- Carries one shaft of a bevel gear pair in a robot's oil-filled wrist. It must come out as a unit, so that the mesh can be set.
- Datum: the point where the two shafts cross, measured outward along the shaft.
- Housing: 52 mm bore from 40 to 52 mm, with a flat face at 52 mm and six M4 threads on a 63 mm circle, which run through into the oil. A setting shim of about 0.5 mm lies on the face.
- The shaft runs in two ball bearings 17 × 35 × 10 mm, at 42 to 52 and 72 to 82 mm. A 20 mm sleeve between them takes a 20 × 30 × 7 mm lip seal.
- In one of its two places, its outer end is also the journal of a 50 × 80 × 16 mm wrist bearing, from 66 to 82 mm, which must slide on. Load there: 1.4 kN.
- In the other, it stands in a 75 mm bore and must end before 90 mm.
- Oil must not escape. 0 to 60 °C.
- 600 a year.

One piece has to line up two shaft bearings, the housing and the wrist bearing, so I turn it from C45 and grind the bearing seats and pilot true to each other. Steel expands as the bearings do, so the fits last from cold to hot.

The pilot is 51.96 mm for the 52 mm bore. A groove in it, 1.5 mm deep, takes an O-ring that stops oil along the pilot. The six screw threads also open into the oil, beyond the O-ring's reach, so the screws go in with a sealing thread locker, renewed whenever the shim is changed. Inside, a 30 mm seat behind the first bearing holds the lip seal against a shoulder at 60 mm.

The 74 mm flange clears the 75 mm bore. It is 7.5 mm thick, and the six screw heads are sunk 4 mm into it, so they end flush with its face. Its underside rests on the shim, and changing the shim moves gear and bearings together.

Outside the flange, a 55 mm shoulder ends at 64 mm, 2 mm short of the wrist bearing. The journal is 49.98 mm, so that bearing's inner ring can slide. The piece ends at 82 mm, flush with the outer shaft bearing.

The part in CadQuery (millimetres):

```python
"""Bevel cartridge."""

import cadquery as cq

CLEARANCE = {3: 3.4, 4: 4.5, 5: 5.5, 6: 6.6, 8: 9, 10: 11, 12: 13.5, 16: 18}

GROOVE_DEPTH = 1.5
SLIP = 0.04  # comes off a spigot's diameter
IDLE_BEARING = (50, 80, 16)
WRIST_HALF = 52
BEVEL_BEARING = (17, 35, 10)
BEVEL_BEARINGS_Z = (42, 72)
SPACER_Z = BEVEL_BEARINGS_Z[0] + BEVEL_BEARING[2]
SPACER = (BEVEL_BEARING[0], 20, BEVEL_BEARINGS_Z[1] - SPACER_Z)  # the nut clamps both inner rings through it, and the lip seal runs on it
BEVEL_SEAL, BEVEL_SEAL_Z = (SPACER[1], 30, 7), 60
SHIM = 0.46  # under each cartridge; a thinner or thicker one sets the mesh
CARTRIDGE_FLANGE, CARTRIDGE_PILOT, CARTRIDGE_END = (74, 7.5), 52, BEVEL_BEARINGS_Z[1] + BEVEL_BEARING[2]
CARTRIDGE_SCREWS = (63, 6)  # pitch circle diameter, count
CARTRIDGE_SEAT, IDLE_BEARING_Z, FLOAT = WRIST_HALF + SHIM, CARTRIDGE_END - IDLE_BEARING[2], 2  # the wrist bearing's inner ring floats on its journal
CARTRIDGE_GROOVE = (CARTRIDGE_PILOT - 2 * GROOVE_DEPTH, 45, 48)

lead = 0.5  # chamfer on each edge that stands out
start = BEVEL_BEARINGS_Z[0]
flange_top = CARTRIDGE_SEAT + CARTRIDGE_FLANGE[1]
shoulder = IDLE_BEARING_Z - FLOAT

# Radii outside
pilot = (CARTRIDGE_PILOT - SLIP) / 2
flange = CARTRIDGE_FLANGE[0] / 2
collar = 55 / 2
journal = (IDLE_BEARING[0] - 0.02) / 2

# Radii inside
seat = BEVEL_BEARING[1] / 2
seal = BEVEL_SEAL[1] / 2
bore = 27 / 2

outside = [
    (pilot - lead, start),
    (pilot, start + lead),
    (pilot, CARTRIDGE_SEAT),
    (flange - lead, CARTRIDGE_SEAT),
    (flange, CARTRIDGE_SEAT + lead),
    (flange, flange_top - lead),
    (flange - lead, flange_top),
    (collar, flange_top),
    (collar, shoulder - lead),
    (collar - lead, shoulder),
    (journal, shoulder),
    (journal, CARTRIDGE_END - lead),
    (journal - lead, CARTRIDGE_END),
]
inside = [
    (seat + lead, CARTRIDGE_END),
    (seat, CARTRIDGE_END - lead),
    (seat, BEVEL_BEARINGS_Z[1]),
    (bore + lead, BEVEL_BEARINGS_Z[1]),
    (bore, BEVEL_BEARINGS_Z[1] - lead),
    (bore, BEVEL_SEAL_Z + lead),
    (bore + lead, BEVEL_SEAL_Z),
    (seal, BEVEL_SEAL_Z),
    (seal, SPACER_Z + lead),
    (seal + lead, SPACER_Z),
    (seat, SPACER_Z),
    (seat, start + lead),
    (seat + lead, start),
]

cartridge = cq.Workplane("XZ").polyline(outside + inside).close().revolve(360, (0, 0), (0, 1))

# An outside groove in the pilot
root, groove_start, groove_end = CARTRIDGE_GROOVE
groove = (
    cq.Workplane("XY", origin=(0, 0, groove_start))
    .circle(root)
    .circle(root / 2)
    .extrude(groove_end - groove_start)
)
cartridge = cartridge.cut(groove)

# Counterbored screw holes in the flange
pcd, count = CARTRIDGE_SCREWS
result = (
    cartridge.copyWorkplane(cq.Workplane("XY", origin=(0, 0, flange_top)))
    .polarArray(pcd / 2, 0, 360, count)
    .cboreHole(CLEARANCE[4], 7.5, 4)
)
```
